In a centrifuge, the motor's top stands up through a hole in the bowl's floor and sways. The gap between them must be closed, so that a broken bottle does not wet the motor. Heights are from the motor's top face.

- The motor is 130 mm across. A neck on its top is 72 mm across and 6 mm high.
- A flat cover, 124 mm across, is screwed down round the neck. Its three screws, at 48 mm radius, stand in spacers 8 mm across and 1.6 mm high.
- The bowl's floor is 1.2 mm sheet, its upper face at −37 mm, with a 150 mm hole.
- The motor tilts up to 1.5° every way, about a point at −167 mm.
- Hanging buckets come within 76 mm of the axis, down to −10 mm.
- A spilled bottle, 0.75 L, stands about 6 mm deep on the floor. The bowl is wiped with 70% ethanol.
- 1,500 are needed yearly.

The seal has to hold at both ends while one end moves, so I make it a single soft sleeve. EPDM stands water and ethanol, and the shape can be compression moulded.

The top is a flat disc, 2 mm thick, which the cover squeezes to the spacers' 1.6 mm. Its 70.4 mm bore is stretched over the 72 mm neck. Three 9 mm holes clear the spacers.

The lower edge has a groove for the bowl's floor. A spill covers this joint, so the groove is only 0.6 mm high and pinches the 1.2 mm sheet. The lip below the sheet reaches 4 mm under it and the upper one 6 mm, so the smaller lip is the one pushed through the hole.

Between them runs a 2 mm wall that widens downward. At the bowl the motor moves (167 − 40) × tan 1.5° = 3.3 mm. The wall is 8 mm from the motor there, so they do not rub. At the top it stays narrow and passes inside the hanging buckets.

The model, in FreeCAD:

```python
"""Boot."""

from math import cos, radians, sin, tan

import FreeCAD as App
import Part
from FreeCAD import Vector

BOWL_T = 1.2
BOWL_Z = 167
BOWL_HOLE = 150
MOTOR_NECK = (36, 6)
MOTOR_D = 130
MOTOR_TOP = 204
COVER_BOLT_R = 48
BOOT_T = 2
BOOT_FOOT = BOWL_Z - BOWL_T - BOOT_T - MOTOR_TOP


def outline(corners):
    """A face in the XZ plane whose corners are (r, z) or (r, z, radius)."""
    points = [Vector(c[0], 0, c[1]) for c in corners]
    arcs, ends = [], []
    for i, corner in enumerate(corners):
        p = points[i]
        if len(corner) == 2:
            arcs.append(None)
            ends.append((p, p))
            continue
        radius = corner[2]
        before = (points[i - 1] - p).normalize()
        after = (points[(i + 1) % len(points)] - p).normalize()
        half = before.getAngle(after) / 2
        start = p + before * (radius / tan(half))
        end = p + after * (radius / tan(half))
        middle = p + (before + after).normalize() * (radius / sin(half) - radius)
        arcs.append(Part.Arc(start, middle, end).toShape())
        ends.append((start, end))

    edges = []
    for i, arc in enumerate(arcs):
        if arc:
            edges.append(arc)
        edges.append(Part.LineSegment(ends[i][1], ends[(i + 1) % len(ends)][0]).toShape())
    return Part.Face(Part.Wire(edges))


def revolved(corners):
    """The solid of a section (r, z) about z."""
    return outline(corners).revolve(Vector(0, 0, 0), Vector(0, 0, 1), 360)


def circle_of(radius, count, start=0):
    angles = [radians(start + 360 * k / count) for k in range(count)]
    return [(radius * cos(a), radius * sin(a)) for a in angles]


r, edge, foot, t = MOTOR_D / 2 + 2, BOWL_HOLE / 2, BOOT_FOOT, BOOT_T
bore = MOTOR_NECK[0] - 0.8  # stretched over the motor's neck
under, over = foot + t + 0.3, foot + t + BOWL_T - 0.3
groove = [(edge + 4, foot), (edge + 4, under), (edge + 0.3, under), (edge + 0.3, over), (edge + 6, over), (edge + 5.8, over + t)]
boot = revolved([(bore, 0), (r, 0, 4), (edge - t, foot), *groove, (edge - 0.7, over + t, 2), (r + 1.7, t, 6), (bore, t)])
# clear of the spacers that limit the squeeze
holes = [Part.makeCylinder(4.5, t + 2, Vector(x, y, -1)) for x, y in circle_of(COVER_BOLT_R, 3)]
boot = boot.cut(holes)

result = boot
Part.show(result)
```
